This part joins a lift's guide blocks and screw nut to the load outside a closed column. Measure outward from the column's axis, and up from midway between the blocks.

- Four guide blocks: faces 50 out, centres at ±43 across and ±48 up, each with M5 threads 6 deep at ±16 across, ±18 up.
- Nut: face also 50 out, M5 threads at ±12 across, ±14 up.
- Column wall: inner face 61.5 out, with a 0.8 mm shutter behind it. Its two slots, 11.4 wide, are centred at ±43.
- Carried piece: face 68 out, with two pockets 4 deep, centred at ±43, 10.2 wide and from 30.1 down to 78.1 up, with corners of 4.5 radius; M6 bolts at ±43 across and −20, 24 and 68 up.
- Cables rise behind the slots and leave at 38 down. Their guide is held by two screws at ±10 across, 66 down.

A lean brings 320 N m of forward pitch, with 1,000 N down in all. 120 a year.

Between the blocks and the shutter there are only 10.7 mm, so the plate is 10 mm thick and every screw head is sunk. The counterbores leave 4.5 mm under the heads: an M5x10 screw then enters a block by 5.5 of its 6 mm.

Two ribs, 10 mm wide, pass the 11.4 mm slots with 0.7 mm each side. They end 72 mm out, 4 mm inside the carried piece's pockets, so the keyed ribs take the vertical load. Six M6 threads run through rib and plate, 22 mm deep, with 2 mm of rib beside them.

The pitch moment reaches the blocks as 320 / 0.096 / 2 = 1.7 kN each, or about 420 N a screw.

Two 9 mm slots, open at the bottom, let cables be laid in from below instead of threaded. Plate and ribs are milled from one piece of 6061-T6, which avoids a joint in the load path, and anodised with the working faces masked.

The part in CadQuery (millimetres):

```python
"""Carriage."""

import cadquery as cq


def grid(us, vs):
    return [(u, v) for u in us for v in vs]


def four(du, dv, u=0, v=0):
    return grid((u - du, u + du), (v - dv, v + dv))


CLEARANCE = {2: 2.4, 2.5: 2.9, 3: 3.4, 4: 4.5, 5: 5.5, 6: 6.6, 8: 9, 10: 11}
COUNTERBORE = {2: 4.3, 3: 6.5, 4: 7.5, 5: 9.5, 6: 11, 8: 14, 10: 18}
TUBE_X = 43
TUBE = 40
RAIL_BLOCK = (44, 77, 30)
BLOCK_HOLES = (16, 18)
BLOCK_SPAN = 48
CARRIAGE_Y, CARRIAGE_T, RIB_X, RIB_Y, RIB_ZS, NUT_HOLES = TUBE / 2 + RAIL_BLOCK[2], 10, TUBE_X, 68, (-20, 24, 68), (12, 14)
LOOM_Z = -38
HANGER_SCREWS = grid((-10, 10), (-66,))
RIB_SCREWS = grid((-RIB_X, RIB_X), RIB_ZS)
RIB_TIP = RIB_Y + 4

CARRIAGE_SCREWS = [p for x, z in four(TUBE_X, BLOCK_SPAN) for p in four(*BLOCK_HOLES, x, z)]
SCREWS = CARRIAGE_SCREWS + four(*NUT_HOLES) + HANGER_SCREWS

back = cq.Workplane("XZ", origin=(0, CARRIAGE_Y, 0))
front = cq.Workplane("XZ", origin=(0, CARRIAGE_Y + CARRIAGE_T, 0))

plate = back.center(0, 2).rect(132, 156).extrude(-CARRIAGE_T).edges("|Y").fillet(4)

ribs = (
    front.pushPoints([(x, (RIB_ZS[0] + RIB_ZS[-1]) / 2) for x in (-RIB_X, RIB_X)])
    .rect(10, RIB_ZS[-1] - RIB_ZS[0] + 20)
    .extrude(-(RIB_TIP - CARRIAGE_Y - CARRIAGE_T))
    .edges("|Y")
    .fillet(4.5)
)

# open slots from the lower edge up to the loom
slot_end = LOOM_Z + 2
slots = (
    back.pushPoints([(x, (slot_end - 90) / 2) for x in (-RIB_X, RIB_X)])
    .slot2D(slot_end + 90 + 9, 9, 90)
    .extrude(-(RIB_Y - CARRIAGE_Y))
)

counterbores = front.pushPoints(SCREWS).circle(COUNTERBORE[5] / 2).extrude(CARRIAGE_T - 4.5)
clearances = back.pushPoints(SCREWS).circle(CLEARANCE[5] / 2).extrude(-CARRIAGE_T)
rib_holes = back.pushPoints(RIB_SCREWS).circle(6 / 2).extrude(-(RIB_TIP - CARRIAGE_Y))

result = (
    plate.union(ribs)
    .cut(counterbores)
    .cut(clearances)
    .cut(rib_holes)
    .cut(slots)
)
```
